- Closes the lower edge of a robot cleaner's sliding front bumper, and guides it on the chassis.
- Datum: the robot's vertical centre line and the floor.
- Bumper: a half ring, outer radius 173.2 mm at its lower face, 21.5 mm up, but flared to 174.8 mm within 69 degrees of the nose. It ends 6 mm behind the centre. Eight screw bosses lie at radius 169.5 mm, at 12.2, 36.7, 60.5 and 86.5 degrees either side of the nose. A gate stub 2.6 mm wide stands under its front.
- Chassis: floor at 22 mm, with four 4 mm pegs hanging to 18 mm, at radius 157 mm, 40 and 83 degrees either side.
- The bottom cover's edge lies below, at 17.6 mm. From 9 mm behind the centre the cover steps out to radius 168 mm and up to 21.4 mm.
- Cliff sensors reach radius 163 mm at 73 degrees and need room as the bumper moves.
- Travel: 3 mm straight back, with a little yaw for knocks at one side.
- Knocks: 4.4 kg at 0.3 m/s.

The strip has to slip between chassis floor and bottom cover, which leaves 4.4 mm. I make it 3.5 mm thick, from 18 to 21.5 mm, so it runs free of both.

Four tabs, 2 mm thick, reach inward to the pegs. Each has a slot that lets its peg travel 3 mm and then stops it, so knocks end on four pegs. For that the strip ends 5 mm behind the centre, 1 mm short of the bumper. Flush with the bumper, its ends would stand only 3 mm ahead of the bottom cover's step, and strike it 0.05 mm before the pegs stop them; cut short, they stay 0.95 mm clear. The rear slots are 4.5 mm wide and guide the bumper. The front ones are 5.6 mm wide, so it can yaw about the rear pair when one side is hit.

Screw heads sink 2 mm into the underside and leave 1.5 mm of plastic to clamp. A lip out to radius 175 mm takes the first contact. The inner edge is cut back beside the cliff sensors, and a shallow recess takes the bumper's gate stub.

It is moulded in ABS and parted at its upper face, which the bumper hides; the sprue enters there too.

The model, in CadQuery:

```python
"""Bumper strip."""

import math
import cadquery as cq

SIDES = (1, -1)  # left, right
WALL = 2
STOUT = 3
DRAFT = 1
VESTIGE = 0.6  # room for the stub of a gate
BIG, SMALL = 2.9, 2.2  # thread-forming screws, ISO 7049
CLEAR = {BIG: 3.3, SMALL: 2.5}
HEAD = {BIG: (5.5, 2.4), SMALL: (4.2, 1.8)}
RIM_R = 173.3
RIM_Z = 20
LEAN = 4.5
STRIP_END = 5  # 1 short of the bumper's ends, so that the pegs stop it before the bottom cover's step does
BUMPER_Z = 21.5
BUMPER_TRAVEL = 3
STRIP_Z = 18
STRIP_R = 165.3
LIP_R = 175
LIP_ANGLE = 69
STRIP_SCREW_R = 169.5
STRIP_SCREW_ANGLES = (12.2, 36.7, 60.5, 86.5)
STRIP_SEAT = 20
PEG_R, PEG_ANGLES, PEG_D, PEG_PLAYS = 157, (40, 83), 4, (1.6, 0.5)  # guide pegs; the front slots are wider, so that it can yaw
CLIFFS = [(156, 20.5), (159, 73), (158, 108.5)]


def cos(a):
    return math.cos(math.radians(a))


def sin(a):
    return math.sin(math.radians(a))


def tan(a):
    return math.tan(math.radians(a))


def on_rim(r, bearing):
    """A place at a bearing from the nose, positive to the left side."""
    return (r * cos(bearing - 90), r * sin(bearing - 90))


def both(*points):
    """Each place on the left and on the right."""
    return [(side * p[0], *p[1:]) for p in points for side in SIDES]


def rim(z, inset=0):
    """Radius of the leaning side wall at a height."""
    return RIM_R - inset - (z - RIM_Z) * tan(LEAN)


def spun(corners, rounded, r, arc=360, start=0):
    """The solid that corners (radius, height) sweep about z, with one of them rounded."""
    profile = (
        cq.Sketch()
        .polygon([*corners, corners[0]])
        .vertices(cq.selectors.NearestToPointSelector((*rounded, 0)))
        .fillet(r)
    )
    return (
        cq.Workplane("XZ")
        .placeSketch(profile)
        .revolve(arc, (0, 0), (0, 1))
        .rotate((0, 0, 0), (0, 0, 1), start)
    )


STRIP_SCREWS = both(*(on_rim(STRIP_SCREW_R, a) for a in STRIP_SCREW_ANGLES))
BUMPER_GATE, BUMPER_GATE_D = on_rim(rim(BUMPER_Z, STOUT / 2), 0), 2.6

bottom = cq.Workplane("XY").workplane(offset=STRIP_Z)
seat = cq.Workplane("XY").workplane(offset=STRIP_SEAT)
top = cq.Workplane("XY").workplane(offset=BUMPER_Z)

foot = (rim(BUMPER_Z) - 0.1, STRIP_Z)
strip = spun([(STRIP_R, STRIP_Z), foot, (rim(BUMPER_Z), BUMPER_Z), (STRIP_R - 0.1, BUMPER_Z)], foot, 1)

# open back, with drafted ends
back = (
    cq.Workplane("YZ")
    .polyline([
        (STRIP_END, BUMPER_Z),
        (STRIP_END - (BUMPER_Z - STRIP_Z + 1) * tan(DRAFT), STRIP_Z - 1),
        (200, STRIP_Z - 1),
        (200, BUMPER_Z),
    ])
    .close()
    .extrude(200, both=True)
)
strip = strip.cut(back)

edge = (LIP_R - 0.05, 19.9)
lip = spun(
    [(RIM_R - 1, 19.6), edge, (LIP_R, BUMPER_Z), (RIM_R - 1, BUMPER_Z)],
    edge, 0.8, 2 * LIP_ANGLE, -90 - LIP_ANGLE,
)
strip = strip.union(lip)

# thinner wall beside the cliffs
first, last = CLIFFS[1][1] - 8, CLIFFS[1][1] + 5
recess = (
    bottom
    .moveTo(*on_rim(160, first))
    .lineTo(*on_rim(STRIP_R + 2.7, first))
    .threePointArc(on_rim(STRIP_R + 2.7, (first + last) / 2), on_rim(STRIP_R + 2.7, last))
    .lineTo(*on_rim(160, last))
    .close()
    .extrude(BUMPER_Z + 1 - STRIP_Z, taper=DRAFT)
)
strip = strip.cut(recess).cut(recess.mirror("YZ"))

for angle, play in zip(PEG_ANGLES, PEG_PLAYS):  # guide tabs
    for side in SIDES:
        x, y = on_rim(PEG_R, side * angle)
        arm = (
            top
            .moveTo(*on_rim((PEG_R + STRIP_R - 2) / 2, side * angle))
            .slot2D(STRIP_R - 2 - PEG_R + 9.2, 9.2, side * angle - 90)
            .extrude(-WALL)
        )
        tab = top.moveTo(x, y - BUMPER_TRAVEL / 2).slot2D(BUMPER_TRAVEL + 9.2, 9.2, 90).extrude(-WALL)
        slot = (
            top
            .moveTo(x, y - BUMPER_TRAVEL / 2)
            .slot2D(BUMPER_TRAVEL - play + 0.1 + PEG_D + play, PEG_D + play, 90)
            .extrude(STRIP_Z - BUMPER_Z)
        )
        strip = strip.union(arm).union(tab).cut(slot)

heads = (
    bottom
    .pushPoints(STRIP_SCREWS)
    .circle((HEAD[SMALL][0] + 0.5) / 2)
    .extrude(STRIP_SEAT - STRIP_Z, taper=2 * DRAFT)
)
holes = seat.pushPoints(STRIP_SCREWS).circle(CLEAR[SMALL] / 2).extrude(BUMPER_Z - STRIP_SEAT)
strip = strip.cut(heads).cut(holes)

gate = top.moveTo(*BUMPER_GATE).circle((BUMPER_GATE_D + 1.4) / 2).extrude(-VESTIGE)
strip = strip.cut(gate)  # takes the stub of the bumper's gate

result = strip
```
